The lid closes a chiller's water-glycol tank (-15 to 35 °C, no pressure) and carries what hangs in it; a pump change must leave the gas circuit shut. In mm from its middle, backward and to the left, it takes M4 screws at (±121, ±96), (±42.2, ±100.5) and (±126.5, 0) on a gasketed 266 x 214 rim, the welded 8 mm stainless tails of the refrigerant coil at (101, -79) and (87, -58), a welded stainless filler socket with a 39.5 pilot at (-83, 72), and M12 fittings for probe and float at (-70, -52) and (-75, -20). The pump, 90 x 81 with 8 mm corners, is lowered through it at (11.5, -11.5) and hangs from a 122 x 113 plate on a sponge gasket, held by four welded studs; yearly need is 2,000.

Because the coil's tails are welded in, this lid belongs to the gas circuit and cannot come off in ordinary service. The pump therefore gets its own hatch. At 94 x 85 mm with 10 mm corners it lets the pump through with 2 mm all round, and the pump's plate overlaps the edge by 14 mm for its gasket.

The lid is a flat laser-cut blank of 1.5 mm stainless 304. Every opening is a plain cut-out, so it needs no tool of its own, and a flat sheet gives both gaskets a level face. The stainless welds directly to coil and socket.

Holes for welded parts are close: 8.1 mm for the 8 mm tails and 39.7 mm for the socket's pilot, so the weld has almost no gap to bridge. The M12 fittings get 12.2 mm and the M4 screws 4.5 mm. The pump's studs are welded on top and need no holes.

The part in build123d (millimetres):

```python
"""Tank lid."""

from build123d import *

SIDES = (-1, 1)
CUT = Mode.SUBTRACT
M4_CLEAR = 4.5
SHEET = 1.5
PORT_Y = (-34, 11)
FILLER = (112, 72)
SOCKET_PILOT = 39.5
TANK_X = 195
RIM_SIZE = (266, 214)
RIM_X, RIM_Y = RIM_SIZE[0] / 2 - 6.5, RIM_SIZE[1] / 2 - 6.5
POSTS = [(a * 121, b * 96) for a in SIDES for b in SIDES]
RIM_BOLTS = [(a * RIM_X / 3, b * RIM_Y) for a in SIDES for b in SIDES] + [(a * RIM_X, 0) for a in SIDES]
PROBE = (125, -52)
FLOAT = (120, -20)
PUMP = (TANK_X, sum(PORT_Y) / 2)
PUMP_SHIFT = 11.5
HATCH = (PUMP[0] + PUMP_SHIFT, PUMP[1])
HATCH_SIZE = (94, 85)
STUB_Y = -58
COIL = (8, 0.8, 24)
COIL_Y = 79
TAILS = [(296, -COIL_Y), (282, STUB_Y)]


def on_tank(*points):
    """Places in the case, measured from the tank's middle."""
    return [(x - TANK_X, y) for x, y in points]


def holes(d, *points):
    """Round holes in the open sketch."""
    with Locations(*points):
        Circle(d / 2, mode=CUT)


def rim():
    with BuildSketch() as outline:
        RectangleRounded(*RIM_SIZE, 7)
        holes(M4_CLEAR, *POSTS, *RIM_BOLTS)
    return outline.sketch


with BuildPart() as lid:
    with BuildSketch():
        add(rim())
        holes(SOCKET_PILOT + 0.2, *on_tank(FILLER))
        with Locations(*on_tank(HATCH)):
            RectangleRounded(*HATCH_SIZE, 10, mode=CUT)
        holes(COIL[0] + 0.1, *on_tank(*TAILS))
        holes(12.2, *on_tank(PROBE, FLOAT))
    extrude(amount=SHEET)

result = lid.part
```
